A tractor brake manifold has three small ball valves: two shuttles that pass the higher of two pressures, and one relief. Each needs a removable seat, and one design must serve all three. That makes 9,000 a year.

- Hole in the iron block, measured outward from its shoulder: 9 mm core, M10x1 thread starting 1.5 mm above the shoulder. Beyond the shoulder lies the ball's chamber, 7.5 mm in diameter.
- The block above begins 11 mm from the shoulder; nothing may reach it.
- Ball: 6 mm, hardened steel. It closes against the seat from the chamber side, and oil passes through the seat when it is open.
- In the relief, a 48 N spring holds the ball, which must open at 38 bar.
- Oil must not leak round the seat.
- The chamber can see 220 bar, pushing the seat outward.
- Mineral oil, -20 to 100 °C.

The relief fixes the bore: 48 N / 3.8 MPa = 12.6 mm², which is a 4 mm hole. The 6 mm ball seals on its plain edge, and the shuttles use the same edge.

The seat is turned from C45, harder than free-cutting steel where the ball lands, and a screwdriver slot is milled across the outer end.

- **Nose:** 8.6 mm in diameter and 3 mm long, without thread. It passes the unthreaded last 1.5 mm of the hole and lands on the shoulder, which fixes the seat's depth and so the ball's travel.
- **Length:** 9 mm, which stays 2 mm below the block above.
- **Slot:** 1.5 x 1.5 mm, cut into the length so that nothing stands proud.

Pressure in the chamber pushes the seat out with 22 MPa x 64 mm² = 1.4 kN. About 5 mm of M10x1 carries it: 1,400 / (π x 9 x 5 x 0.5) = 20 MPa in shear. Thread locker holds the seat and seals its thread.

CAD program (CadQuery, mm):

```python
"""Shuttle seat."""

import cadquery as cq

SHUTTLE_HOLE = 4
INSERT_THREAD, INSERT_LENGTH, INSERT_NOSE_D, INSERT_NOSE, INSERT_SLOT = 10, 9, 8.6, 3, 1.5


def section(*points):
    """Half the section of a round piece, from (diameter, z) points."""
    return cq.Workplane("XZ").polyline([(d / 2, z) for d, z in points]).close()


result = (
    section((SHUTTLE_HOLE, 0), (INSERT_NOSE_D, 0), (INSERT_NOSE_D, INSERT_NOSE), (INSERT_THREAD, INSERT_NOSE + 0.7),
            (INSERT_THREAD, INSERT_LENGTH), (SHUTTLE_HOLE, INSERT_LENGTH))
    .revolve(360, (0, 0, 0), (0, 1, 0))
    .cut(
        cq.Workplane("XY", origin=(0, 0, INSERT_LENGTH - INSERT_SLOT))
        .box(2 * INSERT_THREAD, INSERT_SLOT, INSERT_SLOT, centered=(True, True, False))
    )
)
```
